The back unit of a walking exoskeleton must sit snugly on the patient's waist and pelvis. This is the soft wrap between the two.

Heights are above the hip axes; y is measured from the middle of the back.

- Patients: waist girth 900 to 1,150 mm, over clothing. A separate pad covers the belly.
- Back unit: flat, with six M4 screws at y = 39 mm each side, at heights of 108, 130 and 152 mm. A metal plate inside clamps the wrap there.
- Two belts per side, 45 mm wide, are sewn on at heights of 38 and 146 mm and pull forward.
- A separate webbing takes the patient's weight; the wrap only spreads the belts' pull.
- A back cushion begins at 280 mm. The patient must be able to sit.
- 60 a year.

The wrap spreads belt pull over the waist and carries no weight, so padded cloth 5 mm thick is enough. It is cut flat from the roll in one piece; the patient and the belts give it its curve.

- The blank is 699 mm long. On the smallest waist of 900 mm it leaves about 200 mm open in front for the belly pad, so the ends never overlap.
- It is 205 mm high, from 10 to 215 mm above the hip axes. Both belts lie fully on it: the lower one begins 5.5 mm above its lower edge. The back cushion stays 65 mm clear.
- The four corners are rounded to 44 mm, so that they do not dig into belly or thigh when the patient sits.
- Six 4.5 mm holes pass the M4 screws. The plate's clamping, not the holes' edges, holds the cloth.

CAD program (build123d, mm):

```python
"""Corset, drawn as worn: x runs across the back (the brief's y), y is the height above the hip axes, and z points from the back unit toward the patient."""

from functools import cache
from math import copysign, cos, radians, sin
from build123d import *

def polar(radius, angle, about=(0, 0)):
    return (about[0] + radius * cos(radians(angle)), about[1] + radius * sin(radians(angle)))


CLEAR = {3: 3.4, 4: 4.5, 5: 5.5, 6: 6.6, 8: 9, 10: 11}
CORSET_Z, CORSET_HALF, CORSET_R, CORSET_T = (10, 215), 155, 110, 5
CORSET_SCREWS = [(y, z) for y in (-39, 39) for z in (108, 130, 152)]


def poly(*points):
    face = Face(Wire.make_polygon([(x, y, 0) for x, y in points]))
    return Sketch([face if face.normal_at().Z > 0 else Face(Wire.make_polygon([(x, y, 0) for x, y in points[::-1]]))])


def disc(radius, at=(0, 0)):
    return Sketch([Face(Wire.make_circle(radius, Plane.XY.shift_origin((*at, 0))))])


def discs(radius, spots):
    return Sketch() + [disc(radius, at) for at in spots]


def rounded(sketch, radius, where=lambda corner: True):
    face = sketch.faces()[0]
    return Sketch([face.fillet_2d(radius, [v for v in face.vertices() if where(v)])])


def rect(x0, x1, y0, y1, radius=0):
    plain = poly((x0, y0), (x1, y0), (x1, y1), (x0, y1))
    return rounded(plain, radius) if radius else plain


def centred(width, height, radius=0, at=(0, 0)):
    return rect(at[0] - width / 2, at[0] + width / 2, at[1] - height / 2, at[1] + height / 2, radius)


def k_factor(radius, thick):
    return 0.38 if radius <= thick else 0.43 if radius <= 3 * thick else 0.5


def allowance(angle, radius, thick):
    return radians(abs(angle)) * (radius + k_factor(radius, thick) * thick)


def chain(path, thick, start=0, way=1):
    """Bends along x, for a path of flat lengths and (angle, inner radius); also where the path ends."""
    bends, x = [], start
    for item in path:
        step = allowance(*item, thick) if isinstance(item, tuple) else item
        if isinstance(item, tuple):
            bends.append(((x + way * step / 2, 0), 90 - 90 * way, *item))
        x += way * step
    return bends, x


def both_ways(path, thick):
    (one, end), (other, _) = chain(path, thick), chain(path, thick, way=-1)
    return one + other, end


def fold(blank, thick, bends, place=Location()):
    """Adds the blank, bent up (+z) by positive angles. Bends are listed from the flat base outward; a tab's bend ends with its reach along its line."""
    done, rest, up = [], blank, Vector(0, 0, 1)
    for point, heading, angle, radius, *reach in bends[::-1]:
        line = (-reach[0], reach[0]) if reach else (-3000, 3000)
        zone, across = allowance(angle, radius, thick), Vector(*polar(1, heading))
        frame = Pos(*point) * Rot(0, 0, heading)
        start, along = Vector(*point) - across * zone / 2, across.cross(up)
        hinge = Axis(start + up * (thick + radius if angle > 0 else -radius), along * copysign(1, angle))
        swung = lambda shape, share: shape.translate(across * -zone * share).rotate(hinge, abs(angle) * share)
        done += [(f.center(), Solid.extrude(f, up * thick)) for f in (rest & frame * rect(zone / 2, 3000, *line)).faces()]
        done = [(at, swung(solid, 1) if (at - start).dot(across) > 0 and abs((at - start).dot(along)) < line[1] else solid) for at, solid in done]
        for face in (rest & frame * rect(-zone / 2, zone / 2, *line)).faces():
            near, far = (sorted((Vector(v) for v in face.vertices() if abs((Vector(v) - start).dot(across) - s) < 1e-4), key=along.dot) for s in (0, zone))
            rims = []
            for share in (k / 8 for k in range(9)):
                a, b = (near[k] + (far[k] - near[k]) * share for k in (0, -1))
                rims.append(swung(Wire.make_polygon([a, b, b + up * thick, a + up * thick]), share))
            skew = max(abs((far[k] - near[k]).dot(along)) for k in (0, -1)) > 1e-3
            done.append((face.center(), Solid.make_loft(rims) if skew else Solid.revolve(Face(rims[0]), abs(angle), hinge)))
        rest = rest - frame * rect(-zone / 2, 3000, *line)
    extrude(place * rest, amount=thick, dir=place.z_axis.direction)
    add([place * solid for _, solid in done])


def folded(pattern, place=Location()):
    with BuildPart() as part:
        fold(*pattern, place)
    return part.part


def band(path, thick, height, corner=3):
    """A strip that is bent alike to both sides of its middle."""
    bends, end = both_ways(path, thick)
    return centred(2 * end, height, corner), thick, bends


WING_FLAT = 28
WING_R = 120
WING_ANGLE = 30


def corset_pattern():
    inner = [CORSET_HALF - CORSET_R, (90, CORSET_R - CORSET_T), WING_FLAT, (WING_ANGLE, WING_R - CORSET_T), 46]
    blank, thick, bends = band(inner, CORSET_T, CORSET_Z[1] - CORSET_Z[0], 44)
    return Pos(0, sum(CORSET_Z) / 2) * blank - discs(CLEAR[4] / 2, CORSET_SCREWS), thick, bends


@cache
def make_corset():
    return folded(corset_pattern())


result = make_corset()
```
